- Holds a paste cartridge's holder out beside a shelf.
- Datum: the holder's axis, at the level of the shelf's top; x toward the shelf.
- Holder: M28 x 1 threaded stem pointing down, under a shoulder 37 mm across. A ring 30 mm across and a nut 35 mm across flats clamp from below.
- Shelf: its edge is at x = 48.5; M3 threads at x = 61, y = ±11.
- The holder must come away sideways with its nut only slackened, so that the hose stays on.
- Load: 50 N down on the cartridge as its cap is twisted on.
- A cable plate starts at y = 22, so stay inside that.
- 20 a year.

Taking the holder out sideways calls for an open slot rather than a hole. The slot is 28.3 mm wide, 0.3 mm over the thread, with a round end centred on the holder's axis. It opens away from the shelf. With 40 mm of total width, each prong keeps 5.85 mm, and the holder's 37 mm shoulder rests on both.

The part is flat, so I cut it by laser from 3 mm S355 and leave it unbent. The worst section is at the shelf's edge: 50 N x 48.5 mm / (40 x 3² / 6) = 40 MPa, far below yield.

It laps 19.5 mm onto the shelf, where two clearance holes take M3 screws. The corners are cut back 3 mm, and the piece is tumbled and powder coated.

The model, in CadQuery:

```python
"""Fork."""

import cadquery as cq

CLEARANCE = 3.4  # M3, ISO 273, medium

THICK = 3
SHEET_CORNER = 3
FORK_TIP, FORK_TAIL, FORK_WIDTH, FORK_SLOT = 13, 68, 40, 28.3
FORK_SCREWS = [(61, -11), (61, 11)]

# A rectangle with chamfered corners
fork = (
    cq.Workplane("XY")
    .center((FORK_TAIL - FORK_TIP) / 2, 0)
    .rect(FORK_TIP + FORK_TAIL, FORK_WIDTH)
    .extrude(THICK)
    .edges("|Z")
    .chamfer(SHEET_CORNER)
)

slot = (
    cq.Workplane("XY")
    .center(-FORK_TIP, 0)
    .slot2D(2 * FORK_TIP + FORK_SLOT, FORK_SLOT)
    .extrude(THICK)
)

screws = (
    cq.Workplane("XY")
    .pushPoints(FORK_SCREWS)
    .circle(CLEARANCE / 2)
    .extrude(THICK)
)

result = fork.cut(slot).cut(screws)
```
